A fixed delivery arm stands over the deck of a fraction collector; this upright carries it. Datum: the upright's foot, level with the shoulder under the thick end of the steel core that it is pushed over, z up, angles from the front.
- Core: 38.5 mm across and 72.5 mm high, with M5 threads facing the rear (180°) at z 17.5 and 57.5 mm. The core's shoulder faces down and a lever's hub turns 0.8 mm below the foot, so the two screws carry the upright.
- Delivery arm: bore 50.4 mm, from z 242.5 mm up to a ledge at z 305.5 mm that rests on the upright. An M5 cone-point screw at z 256 mm, 215°, fixes its angle. Arm and contents weigh under 2 kg, with their centre about 110 mm out.
- Two cables, 5 and 3 mm, run down the rear behind a plastic strip, z 1.5 to 224.5 mm. The strip snaps in by two legs, 14 mm over all and 14.7 mm over their barbs, and must peel off by hand.
- Wiped with buffer and alcohol; 1,000 a year.

The load is small: 2 kg at 110 mm makes 2.2 N m. Fits and cable route decide the shape, and stock 2 inch aluminium tube with a 6.35 mm wall suits both. It is sawn to 305.5 mm.

Stock tube is neither round nor true enough to locate an arm. So the top 63.5 mm is turned to 50.3 mm and the foot is bored to 38.6 mm, each leaving 0.1 mm of play. Both cuts remove 0.5 mm on the diameter, so they clean up on tube that is 0.4 mm off size.

Down the rear runs a slot 14 mm wide and 3.9 mm deep, undercut to 16 mm at its foot for the strip's barbs. It leaves at least 2.2 mm of wall. The two M5 heads sit in the slot, hidden by the strip. The undercut ends in a round, on which the strip stands.

A countersunk spot takes the cone point and sets the arm's angle without measuring. The slot's lips are chamfered, and the tube is anodised.

The part in CadQuery (millimetres):

```python
"""Column. Its foot, the brief's datum, lies at z = 157.5 here; +x is the front."""

import math
import cadquery as cq


def polar(radius, degrees):
    return radius * math.cos(math.radians(degrees)), radius * math.sin(math.radians(degrees))


def tan(degrees):
    return math.tan(math.radians(degrees))


HEAD_ANGLE = 45
COLUMN_R, COLUMN_BORE_R, COLUMN_FOOT, COLUMN_TOP = 25.4, 19.05, 157.5, 463     # 2 inch tube
COLUMN_SEAT_R, COLUMN_SEAT_Z, COLUMN_SOCKET_R, CORE_TOP = 25.15, 399.5, 19.3, 230      # both fits are turned, and clean up on tube that is 0.4 off size
COLUMN_OUTSIDE = [
    (COLUMN_R - 0.3, COLUMN_FOOT), (COLUMN_R, COLUMN_FOOT + 0.3),
    (COLUMN_R, COLUMN_SEAT_Z), (COLUMN_SEAT_R, COLUMN_SEAT_Z),
    (COLUMN_SEAT_R, COLUMN_TOP - 0.5), (COLUMN_SEAT_R - 0.5, COLUMN_TOP),
]
COLUMN_INSIDE = [
    (COLUMN_SOCKET_R + 0.5, COLUMN_FOOT), (COLUMN_SOCKET_R, COLUMN_FOOT + 0.5),
    (COLUMN_SOCKET_R, CORE_TOP + 1.5), (COLUMN_BORE_R, CORE_TOP + 1.5),
    (COLUMN_BORE_R, COLUMN_TOP),
]
COLUMN_SCREWS = (175, 215)                  # behind the cable cover
GROOVE_HALF, GROOVE_FLOOR, GROOVE_UNDERCUT = 7, 21.5, (8, 1.5)      # T-slot: half width and depth of its foot
GROOVE_LIP = 23.9                           # from the axis to the chamfers that break the slot's lips
COVER_Z = (159, 382)
COVER_BARB = 0.35
UNDERCUT_END = COVER_Z[0] + math.sqrt(GROOVE_UNDERCUT[0] ** 2 - (GROOVE_HALF + COVER_BARB) ** 2)      # the cover stands on its round end
HEAD_SET_SCREW = (170, 413.5)
SPOT_D = 4.4
SPOT_PILOT = (2, 3)


def spotted(point, way):
    """The seat of a cone-point set screw."""
    d, depth = SPOT_PILOT
    tip = -depth - d / 2 / tan(118 / 2)
    # local y points outward, along the screw
    plane = cq.Plane(origin=point, xDir=(0, 0, 1), normal=(*polar(1, way + 90), 0))
    return (
        cq.Workplane(plane)
        .polyline([
            (0, tip), (0.01, tip), (d / 2, -depth), (d / 2, (d - SPOT_D) / 2),
            (SPOT_D / 2 + 1, 1), (0, 1),
        ])
        .close()
        .revolve(360, (0, 0), (0, 1))
    )


column = (
    cq.Workplane("XZ")
    .polyline(COLUMN_OUTSIDE + COLUMN_INSIDE[::-1])
    .close()
    .revolve(360, (0, 0), (0, 1))
)

# T-slot down the back, with its lips broken
foot = cq.Workplane("XY", origin=(0, 0, COLUMN_FOOT))
groove = (
    foot.moveTo(-(COLUMN_R + GROOVE_FLOOR) / 2, 0)
    .rect(COLUMN_R - GROOVE_FLOOR, 2 * GROOVE_HALF)
    .extrude(COLUMN_TOP - COLUMN_FOOT)
)
lips = (
    foot.polyline([(-GROOVE_LIP - k, side * (GROOVE_HALF + k)) for side, k in ((-1, -1), (1, -1), (1, 2), (-1, 2))])
    .close()
    .extrude(COLUMN_TOP - COLUMN_FOOT)
)
groove_floor = cq.Workplane("YZ", origin=(-GROOVE_FLOOR, 0, 0))
undercut = (
    groove_floor.moveTo(-GROOVE_UNDERCUT[0], COLUMN_TOP)
    .lineTo(-GROOVE_UNDERCUT[0], UNDERCUT_END)
    .threePointArc((0, UNDERCUT_END - GROOVE_UNDERCUT[0]), (GROOVE_UNDERCUT[0], UNDERCUT_END))
    .lineTo(GROOVE_UNDERCUT[0], COLUMN_TOP)
    .close()
    .extrude(-GROOVE_UNDERCUT[1])
)
column = column.cut(groove).cut(lips).cut(undercut)

screws = groove_floor.pushPoints([(0, z) for z in COLUMN_SCREWS]).circle(5.2 / 2).extrude(5)
column = column.cut(screws)

spot_way = HEAD_ANGLE + HEAD_SET_SCREW[0]
column = column.cut(spotted((*polar(COLUMN_SEAT_R, spot_way), HEAD_SET_SCREW[1]), spot_way))

result = column
```
